- Keeps fingers, loose cables and hoses out of a toothed belt at a robot arm's shoulder.
- Datum: the large pulley's axis, along y; z up.
- Large pulley: 79 mm across over the belt. Small pulley: 30 mm across its flanges, at x = −91.4, adjustable by 1.5 mm each way.
- Both lie between y = 41 and 61. The large one's end screw reaches y = 64.3.
- Their hubs, 34 and 18 mm thick, run back to y = 33. The plate behind has its face at y = 32 and covers the space behind both pulleys' hubs, up to the base plate. Its screw heads reach y = 36.
- Base plate above: underside at z = 67, with M4 threads at x = −58 and −30, y = 73.
- An outer cover's floor lies 60 mm below the axis. Its wall slants up from there past the large pulley: at y = 62.5, z = −35 its inner face is at x = 26.5.
- It must go on from below, with the belt already fitted and tensioned.
- 72 a year, no impact load.

Going on from below decides the shape: a pocket, open at the top, that slides up over both pulleys. Two slots in its back, 36 and 22 mm wide, let the hubs pass and end around their axes. The small slot still clears its hub by 0.5 mm at the end of the belt's adjustment. The plate behind shuts both slots to fingers: it leaves a gap of only 5.5 mm. A loose lead can still slip through, as the shoulder's thinnest are 3 mm thick. The guard alone doesn't keep these out, so they must be tied back, clear of the slots.

With some draft, the pocket and its slots would draw straight out of a two-part mould, but so deep a mould is dear for a small run. Powder-printed PA12 needs none, which suits 72 a year.

Walls are 1.5 mm. Inside, the large end has a 41 mm radius, 1.6 mm outside the belt, and the outer wall clears the end screw by 0.7 mm. The outer edge has a 4 mm chamfer, which keeps it 1.3 mm off the cover's slanting wall. The top ends flush with the base plate's underside, which covers most of the opening. One ear, 3 mm thick, carries both M4 screws outside the pocket, where a driver reaches them from below.

CAD program (CadQuery, mm):

```python
"""Belt guard. Slides up over the belt and hangs from the base; two slots in its back pass the pulleys' hubs."""

import math
import cadquery as cq

ROOF_Z = 1160  # top of the base plate, above the ground
SHOULDER_Z = 1085
BASE_T = 8
BASE_GROOVE = 2
CHEEK_TOP = ROOF_Z - BASE_T + BASE_GROOVE - SHOULDER_Z
BELT_CENTRES = 91.4
GUARD_Y, GUARD_RADII, GUARD_WALL, GUARD_CHAMFER = (37.5, 66.5), (42.5, 20.5), 1.5, 4  # belt guard
GUARD_SLOTS, GUARD_SCREWS, GUARD_EAR = (36, 22), [(-58, 73), (-30, 73)], 3
CLEAR = {3: 3.4, 4: 4.5, 5: 5.5, 6: 6.6, 8: 9, 10: 11}

GUARD_TOP = CHEEK_TOP - BASE_GROOVE


def guard_body(inset):
    """A pocket round both pulleys that is open at the top; with an inset, the room inside it."""
    big, small = (r - inset for r in GUARD_RADII)
    slant = math.asin((big - small) / BELT_CENTRES)
    left, top = -BELT_CENTRES - small, GUARD_TOP + 10
    return (
        cq.Workplane("XZ", origin=(0, GUARD_Y[0] + inset, 0))
        .moveTo(big, top)
        .lineTo(big, 0)
        .tangentArcPoint((-big * math.sin(slant), -big * math.cos(slant)), relative=False)
        .lineTo(-BELT_CENTRES - small * math.sin(slant), -small * math.cos(slant))
        .tangentArcPoint((left, 0), relative=False)
        .lineTo(left, top)
        .close()
        .extrude(-(GUARD_Y[1] - GUARD_Y[0] - 2 * inset))
        .faces(">Y")
        .edges("not >Z")
        .chamfer(GUARD_CHAMFER - 0.6 * inset)
    )


guard = guard_body(0).cut(guard_body(GUARD_WALL))
guard = guard.cut(cq.Workplane("XY", origin=(0, 50, GUARD_TOP)).box(400, 100, 200 - GUARD_TOP, centered=(True, True, False)))

for x, wide in zip((0, -BELT_CENTRES), GUARD_SLOTS):
    slot = (
        cq.Workplane("XZ", origin=(x, GUARD_Y[0], GUARD_TOP / 2))
        .slot2D(GUARD_TOP + wide, wide, 90)
        .extrude(-GUARD_WALL)
    )
    guard = guard.cut(slot)

(x0, y), (x1, _) = GUARD_SCREWS
ear = (
    cq.Workplane("XY", origin=((x0 + x1) / 2, GUARD_Y[1], GUARD_TOP - GUARD_EAR))
    .box(x1 - x0 + 12, y + 6 - GUARD_Y[1], GUARD_EAR, centered=(True, False, False))
    .edges("|Z and >Y")
    .fillet(5)
    .faces(">Z")
    .workplane(origin=(0, 0, GUARD_TOP))
    .pushPoints(GUARD_SCREWS)
    .hole(CLEAR[4])
)

result = guard.union(ear)
```
